The padded back of a chair needs a stiff core. Heights count from the pad's foot, widths from its centre line.

The pad is 536 mm wide and 528 high. Its outline passes through (±239, 27) at the lower corners and (±212, 499) at the upper ones. Keep at least 20 mm of foam outside the core, so that nobody feels an edge. Foam is glued to both faces.

A steel bracket lies flat against the rear face up to a height of 193 mm. It holds the core by three M8 screws from behind, at (±30, 58) and (0, 168). Their threads have to be in the core, and must not pull out when a sitter throws 667 N rearward at a height of 386 mm. Quantity: 20,000 a year.

The core bends over the bracket's upper end: 667 N × (386 − 193) mm = 129 N m. A birch plywood board 480 mm wide and 12 thick has a section modulus of 11,520 mm³, so it sees about 11 MPa, a fraction of its strength. Plywood also takes glue, and is light for its stiffness.

The board runs from 25 to 500 mm up. That leaves at least 21 mm of foam beyond every edge. The upper corners are rounded to 140 mm and the lower ones to 80, to follow the pad.

The three holes are 10 mm, for the barrels of M8 T-nuts driven in from the front. A push on the back draws their flanges against the wood, so they can't pull through. The outline is routed and the holes are drilled.

The part in CadQuery (millimetres):

```python
"""Back board."""

import cadquery as cq

BACK_BOARD = (480, 25, 500, (80, 140), 12)
TNUT_HOLE = 10
BACK_MOUNT = dict(start=47, rise_holes=[(-30, 105), (30, 105), (0, 215)])


def board_holes(mount):
    return [(x, y - mount["start"]) for x, y in mount["rise_holes"]]


width, y0, y1, (r0, r1), thickness = BACK_BOARD
holes = board_holes(BACK_MOUNT)

flat = (
    cq.Workplane("XY")
    .center(0, (y0 + y1) / 2)
    .rect(width, y1 - y0)
    .extrude(thickness)
    .edges("|Z").edges("<Y").fillet(r0)
    .edges("|Z").edges(">Y").fillet(r1)
)

result = flat.cut(
    cq.Workplane("XY").pushPoints(holes).circle(TNUT_HOLE / 2).extrude(thickness)
)
```
